Keep weed and stones over 10 mm out of a boat's propeller, while about 20 litres of water a second pass in. The guard closes an intake of 356 by 124 mm with 10 mm corners in a bottom 3 mm thick, must lie flush with it, and is taken off from below whenever a drive is changed; from the transom forward, the opening runs from x 12 to 368, the tunnel's mouth behind it is 100 mm wide from x 15 to 360, the propeller's duct covers the mouth up to x 114, and M3 threads wait at x 36, 134, 246 and 330, 56 mm either side of the middle. The boat slides over gravel at times, and with two intakes each, 100 boats need 200 guards a year.

The bottom's thickness fixes the guard's at 3 mm. Aluminium 5052 stands up to fresh water, and the laser cuts all slots in one pass with no tool.

The slots are 9.5 mm wide, just under the stone size, and 50 mm long. They run fore and aft, along the stream under the boat. Six columns of eight fill the tunnel's mouth. The four columns wholly ahead of the duct have 32 slots of 456 mm², or 0.0146 m², so 20 litres a second enter at about 1.4 m/s.

The plate is 354 by 122 mm, which leaves 1 mm all round for dirt and for lifting it out. Eight countersunk holes keep the screw heads flush.

The laser leaves sharp edges round the plate and in all 48 slots, which would cut the hands that take the guard off, so a brushing machine breaks them by 0.3 mm on both faces. That widens a slot to 10.1 mm at the faces, but between them it stays 9.5 mm wide and stops the same stones.

The bars between slots are only 3 mm wide, or 2.4 mm at the faces, and a sharp stone under the boat's weight can bend one. I accept that for the open area, since eight screws change the guard.

CAD program (FreeCAD, mm):

```python
"""Weed guard."""

import FreeCAD as App
import Part
from FreeCAD import Vector

INTAKE_X, INTAKE_L, INTAKE_W, GUARD_T = 190, 356, 124, 3  # it reaches aft to the transom, so that the thruster drops out through it
GUARD_SLOT, GUARD_PITCH, GUARD_COUNT = (50, 9.5), (56, 12.5), (6, 8)
GUARD_BREAK = 0.3  # the laser's sharp edges would cut the hands that take the guard off
GUARD_HOLES = [(INTAKE_X + k * GUARD_PITCH[0], y) for k in (-2.75, -1, 1, 2.5) for y in (-56, 56)]


def countersinks(places, d, depth):
    """For ISO 10642 screws."""
    tools = []
    for x, y in places:
        hole = Part.makeCylinder((d + 0.5) / 2, depth, Vector(x, y, 0))
        head = Part.makeCone(1.12 * d, 0, 1.12 * d, Vector(x, y, 0))  # 90 degrees
        tools.append(hole.fuse(head))
    return tools


def slot(length, width, height):
    r = width / 2
    h = length / 2 - r
    a, b, c, d = Vector(-h, -r, 0), Vector(h, -r, 0), Vector(h, r, 0), Vector(-h, r, 0)
    wire = Part.Wire([
        Part.LineSegment(a, b).toShape(),
        Part.Arc(b, Vector(h + r, 0, 0), c).toShape(),
        Part.LineSegment(c, d).toShape(),
        Part.Arc(d, Vector(-h - r, 0, 0), a).toShape(),
    ])
    return Part.Face(wire).extrude(Vector(0, 0, height))


length, width = INTAKE_L - 2, INTAKE_W - 2
guard = Part.makeBox(length, width, GUARD_T, Vector(INTAKE_X - length / 2, -width / 2, 0))
guard = guard.makeFillet(9, [e for e in guard.Edges if abs(e.CenterOfMass.z - GUARD_T / 2) < 0.01])

opening = slot(*GUARD_SLOT, GUARD_T)
guard = guard.cut([
    opening.translated(Vector(
        INTAKE_X + (i - (GUARD_COUNT[0] - 1) / 2) * GUARD_PITCH[0],
        (j - (GUARD_COUNT[1] - 1) / 2) * GUARD_PITCH[1],
        0,
    ))
    for i in range(GUARD_COUNT[0])
    for j in range(GUARD_COUNT[1])
])

rims = [e for e in guard.Edges if abs(e.CenterOfMass.z - GUARD_T / 2) > GUARD_T / 4]
guard = guard.makeChamfer(GUARD_BREAK, rims)  # plate and slots, on both faces
guard = guard.cut(countersinks(GUARD_HOLES, 3, GUARD_T))

result = guard
Part.show(result)
```
